- The stiff core of a powered thumb, inside a soft silicone pad and a glove.
- Datum: its pivot; x toward the tip, y away from the fingers.
- Pivot: a plastic bush, 7 mm outside, with 4 mm of body to press in.
- Drive: a 3 mm pin, pressed in at x −8.8, y −4.7, takes 125 N from a link that runs beside the thumb.
- It pinches the fingers with 25 N, 46 mm from the pivot measured along the pads.
- The glove's thumb follows a line through (15, 9), (35, 13) and (46, 15) mm. It is about 20 mm deep at first and under 14 mm near the tip.
- The silicone must not pull off.
- It swings about 25° and is one of 200 a year.

Bush and pinch act in one plane, and the link pulls only 3 mm beside it. That twist, 125 N × 3 mm, puts about 12 MPa of shear in the 8 mm wide neck by the pin, so the core can be a flat plate. Its thickness is the bush's 4 mm of body. I mill it from 7075, with the bores cut in the same clamping as the outline.

The outline joins circles by their tangents: 3.4 mm radius round the pin, 6 mm at the pivot, 4.5 mm at the bend and 2.4 mm at the tip. It follows the glove's line and stops at x = 43 mm, which leaves the tip soft.

Stress is nearly even along it. At the pivot, 25 N × 46 mm over a section 12 mm deep with a 7 mm hole gives 15 MPa, and the section at the outer keying hole gives about the same. The rest is reserve for knocks.

Silicone does not bond reliably to bare aluminium, so two 3.5 mm holes let it flow through and lock itself on.

The part in CadQuery (millimetres):

```python
"""Thumb. The origin is on the pivot; the tip points toward -x, so x here is the brief's x with its sign changed."""

import math
import cadquery as cq

CRANK_R = 10
CRANK_ANGLE = 152
CRANK_EYE = 3.4
THUMB_BUSH = (5, 7, 5, 11, 1)
CRANK = cq.Vector(
    CRANK_R * math.cos(math.radians(CRANK_ANGLE)),
    CRANK_R * math.sin(math.radians(CRANK_ANGLE)),
)
BONE_T = 4
THUMB_BONE, THUMB_HOLES = [(0, 0, 6), (-16, 8.5, 4.5), (-41, 15, 2.4)], [(-15, 8), (-23, 10.3)]
LINK_PIN_SEAT = 3


def chain(*discs):
    """Discs (u, v, radius), each joined to the next by their common tangents."""

    def rim(disc, angle):
        u, v, r = disc
        return u + r * math.cos(angle), v + r * math.sin(angle)

    body = cq.Workplane("XY")
    for a, b in zip(discs, discs[1:]):
        du, dv = b[0] - a[0], b[1] - a[1]
        way, turn = math.atan2(dv, du), math.acos((a[2] - b[2]) / math.hypot(du, dv))
        left, right = way + turn, way - turn
        link = (
            cq.Workplane("XY")
            .moveTo(*rim(a, left))
            .threePointArc(rim(a, way + math.pi), rim(a, right))
            .lineTo(*rim(b, right))
            .threePointArc(rim(b, way), rim(b, left))
            .close()
            .extrude(BONE_T)
        )
        body = body.add(link) if body.size() == 0 else body.union(link)
    return body


def make_bone(discs, holes, crank, pivot_d, pin_d):
    return (
        chain((crank.x, crank.y, CRANK_EYE), *discs)
        .faces(">Z")
        .workplane(origin=(0, 0, 0))
        .hole(pivot_d)
        .pushPoints([(crank.x, crank.y)])
        .hole(pin_d)
        .pushPoints(holes)
        .hole(2 * 1.75)  # the pad keys through these
    )


def make_thumb():
    return make_bone(THUMB_BONE, THUMB_HOLES, -CRANK, THUMB_BUSH[1], LINK_PIN_SEAT)


result = make_thumb()
```
